A mouse needs a glide pad under its nose that holds the sole 0.8 mm above the desk; the sole has a recess 0.2 mm deep for it. Measured from the foremost point of the flat sole, the rounded nose has widened to 42 mm at 15 mm back: 18.5 mm to the thumb side and 23.5 mm to the other. A switch opening begins 19.1 mm back and must stay free. A screw well, 4.7 mm across, lies 5.8 mm back and 5 mm to the thumb side, and should be hidden. The pad slides on desks and cloth all day, and in the worst case carries the whole 20 N of a leaning hand. One goes on each of 200,000 mice a year.

Recess and ride height add up to a pad 1 mm thick. A flat pad of one thickness needs no mould: I have it die-cut from adhesive-backed PET glide film.

Its front edge follows the nose 1 mm inside the edge of the flat sole, so a rim of sole protects it from being peeled. The back edge is straight and lies 14.8 mm behind the sole's foremost point, 4.3 mm short of the switch opening. With its corners rounded, the pad is about 33 mm wide and 13.8 mm long, which covers the screw well.

The two rear corners are rounded to 3 mm, since sharp corners lift first. On roughly 350 mm² the leaning hand gives 20 / 350 = 0.06 MPa, so strength settles nothing here.

CAD program (CadQuery, mm):

```python
"""Front foot, as it sits under the mouse.

The origin lies on the desk, 53.8 mm behind the foremost point of the flat sole.
The nose points to -y, the thumb side to +x, and z runs up from the desk to the sole.
"""

from math import cos, pi, radians, sin, tan
import cadquery as cq

RIM, HEIGHT, PEAK_Y, LEAN = 6.5, 72.5, 16, 6
ROWS = [(RIM, -58, 62, 36.5, 25, 39.5, -1.5),
        (20, -55, 58, 33.5, 15, 34, 10),
        (38, -44.5, 49, 24, 8.5, 27, 16),
        (58, -21.5, 36, 15, 7.5, 16.5, 18),
        (HEIGHT, PEAK_Y, PEAK_Y, 0, PEAK_Y, 0, PEAK_Y)]
CHAMFER = 4.2
FOOT_T = 1
FRONT_FOOT_Y = -39


def section(row, c, s):
    """The point of a row's outline in the direction (s, c)."""
    z, nose, tail, thumb, thumb_y, finger, finger_y = row
    mix, mid = (1 + s) / 2, (nose + tail) / 2
    return (s * (finger + mix * (thumb - finger)) + (z - RIM) * tan(radians(LEAN)),
            mid + c * (tail - mid) + s * s * (finger_y + mix * (thumb_y - finger_y) - mid), z)


def closed(points):
    return cq.Edge.makeSpline(points, periodic=True, parameters=list(range(len(points) + 1)))


def footprint(z, inset):
    _, nose, tail, thumb, thumb_y, finger, finger_y = ROWS[0]
    row = (RIM, nose + inset, tail - inset, thumb - inset, thumb_y, finger - inset, finger_y)
    return closed([cq.Vector(*section(row, cos(k * pi / 16), -sin(k * pi / 16))[:2], z) for k in range(32)])


def corner(outline, nose, side, rear, radius):
    """The outline's parameter and the centre of the corner arc that touches it and the rear line."""
    for _ in range(60):
        u = (nose + side) / 2
        tangent = outline.tangentAt(u, mode="parameter")
        centre = outline.positionAt(u, mode="parameter") + cq.Vector(-tangent.y, tangent.x, 0) * radius
        if centre.y < rear - radius:
            nose = u
        else:
            side = u
    return u, centre


y = FRONT_FOOT_Y
play = 0

outline = footprint(0, CHAMFER + 1 - play)
rear = y + play
u_left, c_left = corner(outline, 16, 8, rear, 3 + play)
u_right, c_right = corner(outline, 16, 24, rear, 3 + play)

rear_left = cq.Vector(c_left.x, rear, 0)
rear_right = cq.Vector(c_right.x, rear, 0)
front = outline.trim(u_left, u_right)

plan = cq.Wire.assembleEdges([
    cq.Edge.makeTangentArc(rear_left, cq.Vector(-1, 0, 0), front.startPoint()),
    front,
    cq.Edge.makeTangentArc(front.endPoint(), outline.tangentAt(u_right, mode="parameter"), rear_right),
    cq.Edge.makeLine(rear_right, rear_left),
])

result = cq.Workplane("XY").add(plan).toPending().extrude(FOOT_T)
```
